The lid of our ceiling fan filter unit needs a seal along each long side of the cabinet. It keeps air at an estimated 300 Pa from escaping into the ceiling void.

Measure from the outside of the wall and the underside of the lid. The wall is 1,205 mm long, and the lid rests metal to metal on its bent top. From there a flange falls inward at 45 degrees. Its flat runs from 5.1 mm in and 0.9 mm down to 15 mm in and 10.8 mm down. Stiffeners under the lid begin 18.5 mm in. At each end the seal meets that of the short side at 90 degrees.

Only the weight of the top closes it: about 170 N on a loop of 3.5 m. Ten M4 screws through the lid's skirt into the walls are then tightened, and hold the lid where it sits. The air is at 5 to 40 °C, and silicone is banned. We need 6,000 a year.

The lid's weight gives only 170 / 3.5 = 49 N per metre, so the seal has to be soft. I use extruded EPDM sponge, which is free of silicone, as a tube 8 mm across with a 1 mm wall. A hollow tube gives by bending its wall, which takes less force than crushing solid sponge.

Its 6 mm wide adhesive foot sits on the flange, centred 8.5 mm in and 4.2 mm down. That is all on the flat, 1.8 mm past the bend. There the free tube stands 2.6 mm above the lid's underside, so the lid squeezes it by about a third. A 5 mm tube in the same place would barely touch the lid.

The ends are mitred at 45 degrees, so that the tubes meet over their whole section at the corners. Glued together there, four plain tubes would shut in their air. If that air lost a tenth of its volume, its pressure would rise by 11 kPa. On a contact 4 mm wide that is 45 N per metre, nearly all that the lid gives. So the tube has four 2 mm holes, 300 mm apart, through the side that faces into the cabinet, clear of foot and lid. Glue may close the bores at the corners, so I ask the designer of the short seals for two such holes in each. Sponge at the stiff end of its range may need more than the lid's weight, so the closing force has to be tested.

In use, 300 Pa under some 0.68 m² of lid lifts with about 200 N, more than the top weighs. The ten skirt screws hold that by friction, at about 20 N each, so they must be tight before the fan runs.

The model, in build123d:

```python
"""Long gasket."""

from math import sqrt
from build123d import *

SHEET, THICK = 1.5, 3  # the lid is walked on; every bend has an inside radius of one thickness
FOOT_L = 1210
TOE = 2.5
LENGTH = FOOT_L - 2 * TOE
TOP = 238
UNDER = TOP - THICK
PEAK = UNDER + 2 * SHEET * sqrt(2)  # where the outer faces of wall and flange would meet
GASKET_D, GASKET_WALL, GASKET_FOOT, GASKET_AT = 8, 1, 6, 12
VENT_D, VENT_X = 2, (-450, -150, 150, 450)  # they let the air out as the lid settles


def gasket_section():  # drawn free
    """A sponge tube on an adhesive foot. The weight of lid and fan squeezes it by a third."""
    with BuildSketch() as section:
        Circle(GASKET_D / 2, align=(Align.CENTER, Align.MIN))
        Rectangle(GASKET_FOOT, 2 * GASKET_WALL, align=(Align.CENTER, Align.MIN))
        with Locations((0, GASKET_D / 2)):
            Circle(GASKET_D / 2 - GASKET_WALL, mode=Mode.SUBTRACT)
    return Pos(0, PEAK - UNDER) * Rot(0, 0, -45) * Pos(GASKET_AT, 0) * section.sketch


section = gasket_section()
length = LENGTH

with BuildPart() as rail:
    extrude(Plane.YZ * section, length, both=True)
    for side in (-1, 1):
        split(bisect_by=Plane((side * length / 2, 0, 0), z_dir=(-side, -1, 0)))
    # The vents go through the side that faces into the cabinet, midway up the tube from its foot
    vent = Plane.YZ.location * Pos(0, PEAK - UNDER) * Rot(0, 0, -45) * Pos(GASKET_AT + GASKET_D / 2, GASKET_D / 2) * Rot(0, 90, 0)
    with Locations(*[Pos(x, 0) * vent for x in VENT_X]):
        Cylinder(VENT_D / 2, GASKET_D / 2, mode=Mode.SUBTRACT)

result = rail.part
```
